Four guide blocks under a moving saddle need equal shares of oil from one inlet. This part splits the flow. It rides in a slot across the saddle's underside, 31 mm long in y and 64 mm wide in x.

With z 0 at the slot's ceiling and the origin at the saddle's centre, oil arrives at x 11.5, y 8, where the saddle holds an O-ring. M4 threads are at x ±7, y −4. The blocks' 2 mm oil holes are at x ±18, z −6, in end faces at y ±35.65. Four nylon tubes, 2 mm outside, 1 mm bore, 28 mm long, bridge the gaps and reach at least 2 mm into the blocks. The rail tops, x 12 to 24 on each side, pass at z −8.5; the floor between them is at z −14.5. Pressure comes from a hand oil gun. We build 1,000 slides a year, with one in each.

Drawn 30 x 8 mm flat bar in 6061-T6 already has the right section. It is sawn to 52 mm and drilled in a jig. The 8 mm thickness leaves 0.5 mm above the rails, and the 30 mm length leaves 0.5 mm at each side of the slot.

A 2.5 mm hole brings the oil down into a 4.2 mm gallery, drilled in from one side and tapped M5 for a plug. The gallery crosses two 1.7 mm branches, one over each rail, that open at both ends. There the tubes are glued into seats 2.05 mm wide and 5 mm deep.

The tubes do the metering. Resistance goes with length over bore to the fourth power: 28 for a tube, and at most 18 / 1.7⁴ = 2.2 for its branch. So the unequal distances from the gallery hardly change the shares.

The model, in build123d:

```python
"""Oil manifold. Hangs from z = 0. A cross gallery joins the inlet to a branch over each rail, with a tube at each end."""

from math import radians, tan
from build123d import *

PITCH = {3: 0.5, 4: 0.7, 5: 0.8, 6: 1.0}
CLEAR = {3: 3.4, 4: 4.5, 5: 5.5}
DRILL_POINT = 140
PIN_LEAD_IN = 0.3
RAIL_X = 18
SEAT_Z = 10
BLOCK_TOP = 13
BLOCK_OIL_Z = 10.5
OILER_Y = 8
SADDLE_Z = SEAT_Z + BLOCK_TOP
DROP_D = 2.5
GUIDE_DROP = (11.5, OILER_Y)
MANIFOLD_W = 52
MANIFOLD_L = 30
MANIFOLD_T = 8
MANIFOLD_UP = 3.5
MANIFOLD_SCREWS = [(-7, -4), (7, -4)]
GALLERY_L = 45
GALLERY_THREAD = 6.5
BRANCH_D = 1.7
TUBE_IN = 5
TUBE_SEAT_D = 2.05
TUBE_Z = SEAT_Z + BLOCK_OIL_Z
TUBE_SEATS = [(side * RAIL_X, TUBE_Z - SADDLE_Z - MANIFOLD_UP) for side in (-1, 1)]
DOWN = (Align.CENTER, Align.CENTER, Align.MAX)
CUT = Mode.SUBTRACT


def on_top(z, points):
    return Locations(*[Pos(x, y, z) for x, y in points])


def on_end(y, way, points):
    """Places (x, z) on a face that looks along y, the way given."""
    return Locations(*[Pos(x, y, z) * Rot(-90 * way, 0, 0) for x, z in points])


def on_side(x, way, points):
    """Places (y, z) on a face that looks along x, the way given."""
    return Locations(*[Pos(x, y, z) * Rot(0, 90 * way, 0) for y, z in points])


def point_length(d):
    return d / 2 / tan(radians(DRILL_POINT / 2))


def core_depth(d, thread):
    return thread + 3 * PITCH[d]


def bored(d, depth, lead_in=0):
    Cylinder(d / 2, depth, align=DOWN, mode=CUT)
    if lead_in:
        Cone(d / 2, d / 2 + lead_in, lead_in, align=DOWN, mode=CUT)


def drilled(d, depth):
    bored(d, depth)
    with Locations((0, 0, -depth)):
        Cone(0, d / 2, point_length(d), align=DOWN, mode=CUT)


def tapped(d, thread, core=None, lead_in=0):
    drilled(d - PITCH[d], core or core_depth(d, thread))
    bored(d, thread, lead_in)


with BuildPart() as manifold:
    Box(MANIFOLD_W, MANIFOLD_L, MANIFOLD_T, align=DOWN)
    with on_top(0, MANIFOLD_SCREWS):
        bored(CLEAR[4], MANIFOLD_T)
    with on_top(0, [GUIDE_DROP]):
        bored(DROP_D, MANIFOLD_T / 2)
    with on_side(MANIFOLD_W / 2, 1, [(OILER_Y, -MANIFOLD_T / 2)]):
        tapped(5, GALLERY_THREAD, GALLERY_L)
    for way in (-1, 1):
        with on_end(way * MANIFOLD_L / 2, way, TUBE_SEATS):
            bored(TUBE_SEAT_D, TUBE_IN, PIN_LEAD_IN)
            bored(BRANCH_D, MANIFOLD_L / 2)

result = manifold.part
```
